At the end of each arm of a toy quadcopter, two shells meet round a motor. No screw fits there, so this cap has to hold them together and hide the joint. Distances are from the motor's axis, outward along the cap's own axis, which lies in the seam.

- Each shell carries half of a round peg, 3.8 mm across, that ends at 6.2.
- A bead on the peg stands 0.08 mm high at 5.3.
- The peg grows from a round upright pod, 4.25 mm in radius at the seam. The cap should lie against it without a visible gap.
- The struts of a guard pass on both sides; stay within 3.2 mm of the cap's axis.
- It is pushed on by hand, without glue, and must stay on in a 1.5 m drop.
- 800,000 a year.

Snapping over a bead without glue asks for a plastic that stretches and recovers, so the cap is polypropylene. The bore is 3.74 mm, 0.06 mm under the peg, and squeezes the two halves together. Going over the 3.96 mm bead it stretches by 0.22 mm, or 6%, and a matching groove then holds it. The same stretch lets the moulding strip off its core, so the groove needs no moving tool parts.

The cap is 5.6 mm across, which leaves a wall of about 0.9 mm round the bore and keeps it clear of the struts. Its back is a saddle of 4.27 mm radius, made to the pod. The bore stops at 6.4, so the peg's end stays 0.2 mm clear and the saddle can seat. A 1 mm end wall brings the cap to 7.4, with a 0.4 mm rounded edge.

CAD program (FreeCAD, mm):

```python
"""Pod cap. Its axis is z, from the motor's axis; its back is a saddle that lies on the pod."""

import FreeCAD as App
import Part
from FreeCAD import Vector
from math import radians, tan

DRAFT = 1
PLAY = 0.1  # a side, between mouldings that drop into each other
POD_D = 8.5
PEG_D, PEG_END = 3.8, 6.2  # half on each shell, under the cap
BEAD_H, BEAD_AT, CAP_GRIP = 0.08, 5.3, 0.06  # the cap is stretched 0.22 over the peg's bead
CAP_D, CAP_END, CAP_EDGE = 5.6, 7.4, 0.4
SADDLE_R = POD_D / 2 + 0.02


def post(d, z_from, z_to):
    """A round post, d across at z_from, that narrows by its draft toward z_to."""
    length = abs(z_to - z_from)
    return Part.makeCone(d / 2, d / 2 - length * tan(radians(DRAFT)), length, Vector(0, 0, z_from), Vector(0, 0, z_to - z_from))


def turned(*profile):
    """The solid that a profile of (radius, z) points sweeps about z."""
    points = [Vector(r, 0, z) for r, z in profile]
    face = Part.Face(Part.makePolygon(points + points[:1]))
    return face.revolve(Vector(0, 0, 0), Vector(0, 0, 1), 360)


def bead(radius):
    """The profile of the ring on a peg, and of its groove in the cap."""
    return [(radius, BEAD_AT - 0.25), (radius + BEAD_H, BEAD_AT - 0.1), (radius + BEAD_H, BEAD_AT + 0.1), (radius, BEAD_AT + 0.4)]


cap = post(CAP_D + 0.1, POD_D / 4, CAP_END)
cap = cap.makeFillet(CAP_EDGE, [e for e in cap.Edges if e.CenterOfMass.z > CAP_END - 0.01])
cap = cap.cut(Part.makeCylinder(SADDLE_R, 2 * CAP_D, Vector(CAP_D, 0, 0), Vector(-1, 0, 0)))
bore, floor = (PEG_D - CAP_GRIP) / 2, PEG_END + 2 * PLAY
cap = cap.cut(turned((0, 0), (bore, 0), *bead(bore), (bore, floor), (0, floor)))

result = cap.removeSplitter()
Part.show(result)
```
